- Backbone of a carriage that runs along a row of baths and carries a vertical lift.
- Datum: x from the lift's axis, z up from the bench.
- Behind: guide block with M3 threads, 25 mm square round (15, 135), 4 mm deep. Its rail passes 6 mm behind the plate.
- In front: NEMA 17 motor at (27, 95), 22 mm pilot, holes 31 mm square. Its 22 mm pinion runs behind the plate and is fitted to the shaft first.
- In front: lift rail, 15 x 280 mm, M3 screws at x = 0, z = 183, 263, 343, 423.
- In front: lift motor's bracket, M4 threads at x = -41 and -25, z = 125. Its lead screw carries the slide's weight, at x = -33, 26 mm in front of the plate.
- In front: sensor for the slide's top position, M3 screws at x = 27.5, z = 407.5 and 414.5.
- Behind: bracket that tows the wires' conduit, M4 screws at x = 10 and 24, z = 184. The wires come through the plate at (40, 178), in a 14 mm hole.
- On the column's left edge: lead screw's guard, M3 screws at z = 215 and 415.
- The lift's slide is 40 mm high, centred at z = 408 when up; it travels 210 mm and must be stopped 2 mm beyond each end.
- End buffers at z = 110 must be met at x = ±55.
- Load: 30 N, 135 mm in front, at any lift height. Solvent vapour. 200 a year.

The load hangs forward, so leaning decides the thickness. The lead screw takes the weight 26 mm in front of the plate, so 30 x (135 - 26) = 3,270 N mm goes into the column, which is 92 mm wide. In 10 mm aluminium, 260 mm above the guide block, that bends it by 3270 x 260² / (2 x 69,000 x 7,667) = 0.21 mm. At 5 mm thick it would be eight times as much.

I laser cut the outline from 6061-T6, then mill and drill the holes and anodise it black. The foot is 110 mm wide, to meet the buffers, and runs from z = 70 to 190; the column goes up to 443.

The motor's pilot hole is 22.5 mm, which also lets the pinion through when the motor is fitted. The lift rail's screws thread into the plate. The lift motor bracket's two screws come from behind in counterbores 4.5 mm deep, so their heads lie below the plate's rear face. Two 5 mm holes at x = 20, z = 173.5 and 432.5, take pressed pins that stop the slide.

The part in build123d (millimetres):

```python
"""Carriage plate. x and z are the brief's; y runs back from the machine's front, so the plate lies from y = 285 to 295."""

from build123d import *

BEAM_Y = 311
RAIL_Z = 135
RAIL_PITCH = 40
GUIDE_H = 16
GUIDE_HOLES = 25
GUIDE_X = 15
MODULE = 1
PINION_TEETH = 20
RACK_Z = 85
PINION_X, PINION_Z = 27, RACK_Z + MODULE * PINION_TEETH / 2
MOTOR_HOLES = 31
PILOT_D = 22.5
OVERRUN = 2
TOW_X = 24
PLATE_T = 10
PLATE_BACK = BEAM_Y - GUIDE_H
PLATE_Y = PLATE_BACK - PLATE_T
STROKE = 210
ARM_Z = 408
SLIDE_T = 20
SLIDE_H = 40
SLIDE_RIGHT = 27
SLIDE_BACK = PLATE_Y - GUIDE_H
SLIDE_Y = SLIDE_BACK - SLIDE_T
SCREW_X = -33
SCREW_Y = SLIDE_Y + SLIDE_T / 2
PIN_D = 5
MOUNT_Z, MOUNT_T, COLUMN_LEFT, COLUMN_TOP = 120, 10, -48, 443
THREAD_PITCH = {3: 0.5, 4: 0.7, 5: 0.8}
CLEAR = {3: 3.4, 4: 4.5, 5: 5.5}
HEAD_ROOM = {3: 6.5, 4: 8}
X, Y, Z = Vector(1, 0, 0), Vector(0, 1, 0), Vector(0, 0, 1)
SIDES = (-1, 1)


def at(x, y, z, up=Z, along=None):
    """A place whose z points along up: for a screw, from the work toward its head."""
    return Plane((x, y, z), x_dir=along or (Y if abs(up.X) == 1 else X), z_dir=up).location


def square(a, b=None):
    return [(i * a / 2, j * (b or a) / 2) for i in SIDES for j in SIDES]


LIFT_FORK = at(SLIDE_RIGHT + 0.5, PLATE_Y, ARM_Z + 15, -Y, Z)
FORK_FIX = [Pos(-8.5, 0), Pos(-15.5, 0)]
LIFT_RAIL = at(0, PLATE_Y, 303, -Y, Z)
LIFT_RAIL_FIX = [LIFT_RAIL * Pos(x, 0) for x in range(-120, 121, 2 * RAIL_PITCH)]
CARRIAGE_FIX = [at(GUIDE_X + x, PLATE_Y, RAIL_Z + z, -Y) for x, z in square(GUIDE_HOLES)]
LIFT_STOPS = [at(20, PLATE_BACK, ARM_Z - STROKE / 2 + s * ((STROKE + SLIDE_H + PIN_D) / 2 + OVERRUN), -Y) for s in SIDES]
GUARD_FIX = [at(COLUMN_LEFT, PLATE_Y + PLATE_T / 2, z, -X) for z in (215, 415)]
BRACKET_FIX = [at(TOW_X - x, PLATE_BACK, 184, Y) for x in (0, 14)]
TRAVEL_MOTOR = at(PINION_X, PLATE_Y, PINION_Z, Y)
CARRIAGE_PORT = at(40, PLATE_Y, 178, Y)
MOTOR_FIX = [Pos(x, y) for x, y in square(MOTOR_HOLES)]
FOOT_FIX = [at(s * 8, PLATE_Y - SCREW_Y, 0, Y) for s in SIDES]
COLUMN_FIX = [Pos(SCREW_X, SCREW_Y + PLATE_T, MOUNT_Z + MOUNT_T / 2) * p for p in FOOT_FIX]


def drill(places, d, depth=4):
    with Locations(*places):
        Hole(d / 2, depth)


def tap(places, d, depth, run_out=3):
    """Blind threads, drilled run_out pitches deeper."""
    drill(places, d, depth)
    drill(places, d - THREAD_PITCH[d], depth + run_out * THREAD_PITCH[d])


def carriage_blank():
    with BuildPart() as p:
        with BuildSketch(Plane.XZ.offset(-PLATE_BACK)) as outline:
            Polygon((-55, 70), (55, 70), (55, 190), (44, 190), (44, COLUMN_TOP), (COLUMN_LEFT, COLUMN_TOP), (COLUMN_LEFT, 190), (-55, 190), align=None)
            fillet(outline.vertices(), 3)
        extrude(amount=PLATE_T)
        drill([TRAVEL_MOTOR], PILOT_D, PLATE_T)
        drill([CARRIAGE_PORT], 14, PLATE_T)
    return p.part


with BuildPart() as p:
    add(carriage_blank())
    drill(CARRIAGE_FIX + [TRAVEL_MOTOR * m for m in MOTOR_FIX], CLEAR[3], PLATE_T)
    drill(LIFT_RAIL_FIX + [LIFT_FORK * f for f in FORK_FIX], 3, PLATE_T)
    drill(BRACKET_FIX, 4, PLATE_T)
    drill(LIFT_STOPS, PIN_D, PLATE_T)
    with Locations(*COLUMN_FIX):
        CounterBoreHole(CLEAR[4] / 2, HEAD_ROOM[4] / 2, 4.5)
    tap(GUARD_FIX, 3, 6)

result = p.part
```
